A yoke hangs in a frame and may tilt 5° to either side; then something must stop it against the frame. That something is yours, one on each side, two a year.

Place it on the yoke's outer face, 80 mm from the middle plane and 108 mm below the tilt pivot. The wall there is only 8 mm thick and has an M5 thread right through; behind it a block slides, so no screw may come out on that side. The frame's inner face is 105 mm from the middle plane when the yoke hangs straight. It is flat but for an M8 countersunk screw, 103 mm below the pivot and 4 mm to one side of your thread: the countersink is 18.5 mm wide, and the head lies 0.3 mm under the face.

The blow is about 200 N, on aluminium, in a dry room. It should come off with a hex key.

A tilt of 5° moves the middle of the striking end out by 9.1 mm and its lower edge by 9.9 mm, so the lower edge of the bumper reaches the frame first. With a diameter of 20 and a length of 15 that edge touches at about 5°, from a gap of 10 mm when straight. By then it has also risen by 9 mm and lies over the countersunk screw, so it lands on the rim of the countersink, at 5.1°. That rim is sharp, and the blow may leave a small dent there.

It is turned from 6061 bar, counterbored and parted off. The counterbore is 9.5 wide and 10 deep, which leaves 5 mm under the screw's head. An M5 x 12 then enters the wall by 7 of its 8 mm and cannot reach the sliding block. The head lies 5 mm below the striking end, so the frame meets only the ring of metal round it, more than 5 mm thick. Both ends have 0.5 mm chamfers, so the bumper itself brings no sharp edge to the touch.

The screw takes a 4 mm hex key, but in the frame the short leg of an ordinary one does not go in: even with the yoke tilted away the gap is just under 20 mm. Take the yoke out first, or cut that leg to 18 mm.

CAD program (build123d, mm):

```python
"""Stop cap. Its seat on the yoke's outer face lies at z = 0, and the striking end looks along +z."""

from build123d import *

CLEAR = {3: 3.4, 4: 4.5, 5: 5.5, 6: 6.6, 8: 9, 10: 10.5}
CBORE = {3: 6.5, 4: 8, 5: 9.5, 6: 11, 8: 15}
LEAD = 0.5  # chamfer round both ends
CAP_D = 20
CAP_L = 15
CAP_SEAT = 5
UP = (Align.CENTER, Align.CENTER, Align.MIN)
DOWN = (Align.CENTER, Align.CENTER, Align.MAX)
Z = Vector(0, 0, 1)


def facing(point, way):
    """A place whose z axis points along way."""
    return Location(Plane(origin=point, z_dir=way))


def bore(points, way, d, depth, lead=0):
    """Holes into a face that looks along way."""
    with Locations(*[facing(p, way) for p in points]):
        Cylinder(d / 2, depth, align=DOWN, mode=Mode.SUBTRACT)
        if lead:
            Cone(d / 2, d / 2 + lead, lead, align=DOWN, mode=Mode.SUBTRACT)


def counterbore(points, way, d, depth, sunk):
    bore(points, way, CLEAR[d], depth)
    bore(points, way, CBORE[d], sunk)


with BuildPart() as cap:
    Cylinder(CAP_D / 2, CAP_L, align=UP)
    chamfer(cap.edges().filter_by(GeomType.CIRCLE), LEAD)
    counterbore([(0, 0, CAP_L)], Z, 5, CAP_L, CAP_L - CAP_SEAT)

result = cap.part
```
